A thumb presses this key at the bevelled edge of a drone controller, and it must work a switch far below the surface. Taking z = 0 at the controller's flat face and x outward from the key's centre, the key moves in an opening whose collar ends at z = −9.5, 7.5 × 7.7 mm there and widening upward by 0.7° on each side; the surface around it lies at z = −1.4 on the inner side, −2.2 in the middle and −4.5 on the outer side. The switch's plunger is at z = −14.5, needs 1.6 N and travels 0.2 mm. A second key of the same kind sits 9.7 mm away along y. With four in each controller, 400,000 are needed a year, and none may fall out or hold its switch down.

The surface bends under the key, so a flat top would stand out on one side and sink on the other. I give the top nearly the same two slopes, 0.7 to 1 mm proud, which is enough for 0.2 mm of travel.

The body is 7 × 7.2 mm, with 0.25 mm play all round at the collar's lower end. The key narrows upward and the opening widens, each by 0.7° a side, so the gap is 0.38 to 0.45 mm at the surface. A 1 mm flange below keeps the key in. It rests 0.3 mm under the collar, so the shell never presses the key onto its switch. The flange is 9 mm long in y and leaves 0.7 mm to the next key.

A 2 mm stem bridges the distance down to the plunger. Around it the key is hollow, because a solid block this deep would sink at the top and cool slowly, which matters at 400,000 a year. The stem is still 2.3 mm thick where it meets the 1.5 mm top and can leave a slight sink there, so the mould must give the top a fine texture to hide it. It is moulded in ABS, parted under the flange.

The part in FreeCAD (millimetres):

```python
"""Side key."""

import math
import FreeCAD as App
import Part
from FreeCAD import Vector

DRAFT = 0.7
SWITCH_H = 2.5
KEY_PLAY, FLANGE_T = 0.3, 1  # a key's flange stands clear of the shell, so that no switch is held down
STICK_PIVOT = -9.5
STICK_RISE = 7.5
SIDE_KEY = (7, 7.2)
SIDE_COLLAR_Z = -9.5
CONTROL_Z = STICK_PIVOT - STICK_RISE


def tan(degrees):
    return math.tan(math.radians(degrees))


def outline(x0, x1, y0, y1, r, z):
    """A rectangular wire at height z, with corners of radius r."""
    turns = []
    for x, y, start in [(x1 - r, y0 + r, -90), (x1 - r, y1 - r, 0), (x0 + r, y1 - r, 90), (x0 + r, y0 + r, 180)]:
        angles = [math.radians(start + a) for a in (0, 45, 90)]
        turns.append([Vector(x + r * math.cos(a), y + r * math.sin(a), z) for a in angles])
    edges = []
    for turn, following in zip(turns, turns[1:] + turns[:1]):
        edges.append(Part.Arc(*turn).toShape())
        edges.append(Part.LineSegment(turn[-1], following[0]).toShape())
    return Part.Wire(edges)


def slab(x0, x1, y0, y1, r, z0, z1, draft=0):
    """An outline at z0, drawn to z1; with draft it narrows on the way."""
    start = outline(x0, x1, y0, y1, r, z0)
    if not draft:
        return Part.Face(start).extrude(Vector(0, 0, z1 - z0))
    by = abs(z1 - z0) * tan(draft)
    end = outline(x0 + by, x1 - by, y0 + by, y1 - by, r - by, z1)
    return Part.makeLoft([start, end], True, True)


def post(x, y, z0, z1, d, draft=0):
    """A round boss or pin of diameter d at z0; with draft it thickens toward z1."""
    return Part.makeCone(d / 2, d / 2 + (z1 - z0) * tan(draft), z1 - z0, Vector(x, y, z0))


def roof(drop):
    """The space above the bevel, lowered by drop."""
    corners = [(-5, -0.2 - drop), (-0.6, -1.05 - drop), (5, -4.4 - drop), (5, 3), (-5, 3)]
    points = [Vector(x, -6, z) for x, z in corners]
    solid = Part.Face(Part.makePolygon(points + points[:1])).extrude(Vector(0, 12, 0))
    ridge = Vector(-0.6, 0, -1.05 - drop)
    return solid.makeFillet(3, [e for e in solid.Edges if e.CenterOfMass.distanceToPoint(ridge) < 0.001])


SIDE_FLANGE = SIDE_COLLAR_Z - KEY_PLAY - FLANGE_T  # its underside


def make_side_key():
    """Its top follows the bevel, which falls toward +x."""
    w, h = SIDE_KEY
    key = slab(-w / 2, w / 2, -h / 2, h / 2, 1.4, SIDE_FLANGE + FLANGE_T, 1, DRAFT)
    key = key.cut(roof(0))
    flange = slab(-w / 2 - 1, w / 2, -h / 2 - 0.9, h / 2 + 0.9, 1.4, SIDE_FLANGE, SIDE_FLANGE + FLANGE_T)
    key = key.fuse(flange).removeSplitter()
    iw, ih = w - 2.3, h - 2.3
    hollow = slab(-iw / 2, iw / 2, -ih / 2, ih / 2, 0.6, SIDE_FLANGE, 1, DRAFT)
    hollow = hollow.cut(roof(1.5)).cut(post(0, 0, -11, 2, 2.1, DRAFT))
    key = key.cut(hollow)
    key = key.fuse(post(0, 0, CONTROL_Z + SWITCH_H, SIDE_FLANGE + 0.1, 2, DRAFT))
    return key.removeSplitter()


result = make_side_key()
Part.show(result)
```
